- Carries one electrode of a fibre-welding arc, at up to 4.1 kV, and insulates it from an aluminium bench. Two per machine, 3,000 a year.
- Datum: the arc; x along the fibre, v away from it along the electrode, w up.
- Bench: top at w -20, M2 threads at x ±15, v 24. The tip needs about 0.2 of sideways setting.
- Electrode: 2 mm rod on the v axis, tip at v 1.5. A 4 mm collar from v 19.5 to 23.5 rests on a brass strip 5 x 0.5, which has a 1.6 hole at v 25.4 and its solder eye at v 28.
- A cap lies on top at w 0, held by M2 screws at x ±9.7, v 21.5, and presses the electrode down with 5 N. It is removed to change electrodes.
- Lamp leads pass at x ±4.4 and must stay above the live collar's middle.
- A microscope barrel, 8 across, runs from the arc down at 45° underneath and moves ±1 along its axis.
- A deck opening at w -7.5 to -5.5 leaves x ±13.5.

High voltage and arc heat call for a stiff, heat-proof insulator: PPS with 40% glass, moulded.

The holder is a bridge on two legs. The arch between them is 10.8 mm wide at the top, so the 8 mm barrel passes and can focus. The legs are hollowed to walls of about 1.5 mm, which keeps them from sinking. The foot spreads to ±18 mm below the deck, while the body stays within ±12.7 mm to pass its opening. Foot holes of 2.6 mm let the M2 screws shift the holder by 0.3 mm each way.

A half-round seat locates the electrode up to v 13.5. Behind it the slot is 0.2 mm deeper and guides only sideways, so the collar really rests on the brass strip and makes contact. A 1.5 mm peg keeps the strip in place.

Two shelves 2.2 mm high lift the lamp leads past the collar. The cap's screws go into heat-set inserts, because they are undone at every electrode change.

The model, in build123d:

```python
"""Electrode holder."""

from functools import cache
from math import radians, tan
from build123d import *

SIDES = (1, -1)  # right, left
DRAFT = 1.0
SMALL_INSERT_D = 3.0
BENCH_W1 = -20.0
ELECTRODE_D = 2.0
COLLAR_V = 19.5
HOLDER_V0, HOLDER_V1, HOLDER_SCREWS, CAP_SCREWS = 12.0, 27.0, [(s * 15.0, 24.0) for s in SIDES], [(s * 9.7, 21.5) for s in SIDES]
HOLDER_FOOT_W = BENCH_W1 + 2.5
TERMINAL_PEG = 5.8
CAP_LEADS_X = 4.4
SEAT_END = HOLDER_V0 + 1.5
ELECTRODE_ROOM = 0.2
TERMINAL_V = COLLAR_V + 0.1
TERMINAL_W = -2.5
LEAD_SHELF_W = 2.2
HOLDER_ARCH, ARCH_END, ARCH_SILL = [(5.8, BENCH_W1), (5.4, -3.8, 1)], HOLDER_V1 - 1.2, BENCH_W1 + 1
CUT = Mode.SUBTRACT
APART = Mode.PRIVATE
RIGHT = (1, 0, 0)
FRONT = (0, 1, 0)
UP = (0, 0, 1)
AXES = {"x": (FRONT, UP, RIGHT), "y": (RIGHT, UP, FRONT), "z": (RIGHT, FRONT, UP)}


def outline(corners):
    """A sketch through corners (u, v), or (u, v, radius) where they are rounded."""
    points = [c[:2] for c in corners]
    area = sum(a[0] * b[1] - a[1] * b[0] for a, b in zip(points, points[1:] + points[:1]))
    with BuildSketch(mode=APART) as sketch:
        Polygon(*(points if area > 0 else points[::-1]), align=None)
        for radius in sorted({c[2] for c in corners if len(c) > 2 and c[2] > 0}):
            places = [Vector(c[:2]) for c in corners if len(c) > 2 and c[2] == radius]
            fillet([v for v in sketch.vertices() if any((Vector(v) - place).length < 1e-4 for place in places)], radius)
    return sketch.face()


def oblong(u0, u1, v0, v1, radius=0):
    return [(u0, v0, radius), (u1, v0, radius), (u1, v1, radius), (u0, v1, radius)]


def centred(u, v, width, height, radius=0):
    return oblong(u - width / 2, u + width / 2, v - height / 2, v + height / 2, radius)


def handed(corners, side):
    return [(side * c[0], *c[1:]) for c in corners]


def symmetric(half):
    return [*half, *handed([c for c in half if c[0]], -1)[::-1]]


def prisms(axis, outlines, start, end, mode=Mode.ADD, draft=0):
    """Outlines extruded along an axis, narrowing by draft from start to end. Corners are (y, z), (x, z) or (x, y)."""
    u, v, way = map(Vector, AXES[axis])
    plane = Plane(way * start, x_dir=u, z_dir=way * (1 if end > start else -1))
    flip = round(plane.y_dir.dot(v))
    solids = []
    for corners in outlines:
        with BuildPart(mode=APART) as feature:
            extrude(outline([(c[0], flip * c[1], *c[2:]) for c in corners]), abs(end - start), dir=UP)
        sides = feature.faces().filter_by(Axis.Z, reverse=True)
        solids.append(plane * (feature.solid().draft(sides, Plane.XY, draft) if draft else feature.solid()))
    if mode != APART:
        add(solids, mode=mode)
    return solids


def prism(axis, corners, start, end, mode=Mode.ADD, draft=0):
    return prisms(axis, [corners], start, end, mode, draft)[0]


def block(x0, x1, y0, y1, z0, z1, mode=Mode.ADD, draft=0, radius=0):
    return prism("z", oblong(x0, x1, y0, y1, radius), z0, z1, mode, draft)


def rounds(axis, centres, d, start, end, mode=Mode.ADD, draft=0, end_d=None):
    """Round bosses or holes along an axis: d at start, narrowing by draft, or to end_d."""
    u, v, way = map(Vector, AXES[axis])
    length = abs(end - start)
    end_d = d - 2 * length * tan(radians(draft)) if end_d is None else end_d
    planes = [Plane(u * a + v * b + way * start, x_dir=u, z_dir=way * (1 if end > start else -1)) for a, b in centres]
    add([Solid.make_cylinder(d / 2, length, p) if end_d == d else Solid.make_cone(d / 2, end_d / 2, length, p) for p in planes], mode=mode)


@cache
def make_electrode_holder():
    """A bridge on two hollow legs over the microscope, walled at the back. Along its top run the electrode's seat and two shelves that lift the work lamp's leads clear of the collar."""
    with BuildPart() as arch:
        prism("y", symmetric(HOLDER_ARCH), 0, 30)
        prism("x", [(ARCH_END, ARCH_SILL), (30, ARCH_SILL), (30, 0), (ARCH_END - 0.2, 0)], -10, 10, CUT)
    with BuildPart() as p:
        block(-12.7, 12.7, HOLDER_V0 - 0.2, HOLDER_V1 + 0.2, BENCH_W1, 0, draft=0.6, radius=1)
        block(-18, 18, HOLDER_V1 - 9, HOLDER_V1, BENCH_W1, HOLDER_FOOT_W, draft=DRAFT, radius=1.5)
        add(arch.part, mode=CUT)
        for s in SIDES:
            prism("z", centred(s * 9.2, (HOLDER_V0 + HOLDER_V1) / 2, 4, 12.2, 0.8), BENCH_W1, -5.2, CUT, 0.5)
            prisms("z", [centred(s * 9.2, HOLDER_V0 + 4.1, 3.4, 4.6, 0.8), centred(s * 9.2, HOLDER_V1 - 2.3, 3.4, 1.4, 0.6)], -5.5, -2.2, CUT, DRAFT)
        rounds("y", [(0, 0)], ELECTRODE_D, 0, SEAT_END, CUT)
        prism("y", symmetric([(ELECTRODE_D / 2, -ELECTRODE_D / 2 - ELECTRODE_ROOM, 0.5), (ELECTRODE_D / 2 + 0.02, 0)]), SEAT_END, COLLAR_V, CUT)  # guides it sideways only, so that its collar lies on the terminal
        block(-2.6, 2.6, COLLAR_V, 30, TERMINAL_W, 0, CUT)
        prisms("z", [oblong(s * (CAP_LEADS_X - 0.8), s * (CAP_LEADS_X + 0.8), HOLDER_V0 + 1.9, COLLAR_V + 4.5, 0.5) for s in SIDES], 0, LEAD_SHELF_W, draft=DRAFT)
        rounds("z", [(0, TERMINAL_V + TERMINAL_PEG)], 1.5, TERMINAL_W, -ELECTRODE_ROOM, draft=DRAFT)  # keeps the terminal in place
        rounds("z", HOLDER_SCREWS, 2.6, BENCH_W1, BENCH_W1 + 3, CUT)
        rounds("z", CAP_SCREWS, SMALL_INSERT_D, 0, -4, CUT)
    return p.part


result = make_electrode_holder()
```
